In a two-ring tube joint, this rear ring drives the front ring home and then bites the tube to hold it.

Requirements, with the front ring's rear face as datum:
- Front ring: 9.0 mm outside, with a 45° seat 7.8 mm wide at the datum, narrowing to 6.1 mm.
- Nut: 9.8 mm bore ending in a shoulder that slopes 15° from square; 6.1 mm tube hole beyond. It turns against this ring with up to 9 kN.
- Travel: the nut advances 1.6 mm past first contact. The front ring takes 0.7 mm; this ring must have room for the other 0.9 mm.
- Tube: 6.0 mm annealed stainless, pushed in from the nut's side while everything is loose. Hold 100 N of pull.
- Air side only; -196 to 300 °C.
- The shop can nitride, but can't harden 300-series stainless steel.
- Quantity: 2,000 a year.

Biting a stainless tube takes a much harder edge. Since 300-series steel can't be hardened here, the ring is 17-4PH, turned from bar and then nitrided. It is neither tumbled nor ground afterwards, which would blunt the edge or remove the skin.

The nose tapers at 40° against the 45° seat, so its tip is turned inward first. Behind it a 7.6 mm shank carries a 9.6 mm collar, which centres the loose ring within 0.1 mm in the nut. The collar starts 1.0 mm from the front ring, just more than the 0.9 mm of travel.

The rear slopes 15° to match the shoulder. Its contact area is about 38 mm², so 9 kN presses at 236 MPa. A 30° lead-in, 6.6 mm wide, catches the tube's end even when ring and tube sit off-centre.

17-4PH shrinks less than the tube. At -196 °C the grip loosens by about 6 µm, so pull and leak tests must include the cold.

The model, in FreeCAD:

```python
"""Back ferrule. Nose on z = 0, rear towards +Z. It drives the front ferrule, then bites the tube.

At first contact the brief's datum, the front ferrule's rear face, lies at z = 0.5.
"""

from math import radians, tan

import FreeCAD as App
import Part
from FreeCAD import Vector


def run(d1, d2, angle):
    """Length of a cone from diameter d1 to d2, its side at this angle to the axis."""
    return abs(d2 - d1) / 2 / tan(radians(angle))


TUBE_BORE = 6.1
BACK_NOSE_D, BACK_L, BACK_ANGLE = 6.8, 2.5, 40
BACK_D = 9.6  # the collar centres the loose ferrule in the nut
LEAD_D, LEAD_ANGLE = 6.6, 30  # leads the tube into the back ferrule
SHANK_D, SHANK_L = 7.6, 1.5
DRIVE_ANGLE = 75  # back ferrule's rear and the nut's shoulder
BACK_CONE_L = run(BACK_NOSE_D, SHANK_D, BACK_ANGLE)
BACK_RIM_Z = BACK_L - run(LEAD_D, BACK_D, DRIVE_ANGLE)
LEAD_L = run(TUBE_BORE, LEAD_D, LEAD_ANGLE)


def half_section(points):
    """Points of a turned outline on the XZ plane, from (diameter, z) pairs."""
    return [Vector(d / 2, 0, z) for d, z in points]


outline = half_section([(TUBE_BORE, 0), (BACK_NOSE_D, 0), (SHANK_D, BACK_CONE_L), (SHANK_D, SHANK_L),
                        (BACK_D, SHANK_L), (BACK_D, BACK_RIM_Z), (LEAD_D, BACK_L),
                        (TUBE_BORE, BACK_L - LEAD_L)])
profile = Part.Face(Part.makePolygon(outline + outline[:1]))
ferrule = profile.revolve(Vector(0, 0, 0), Vector(0, 0, 1), 360)

result = ferrule
Part.show(result)
```
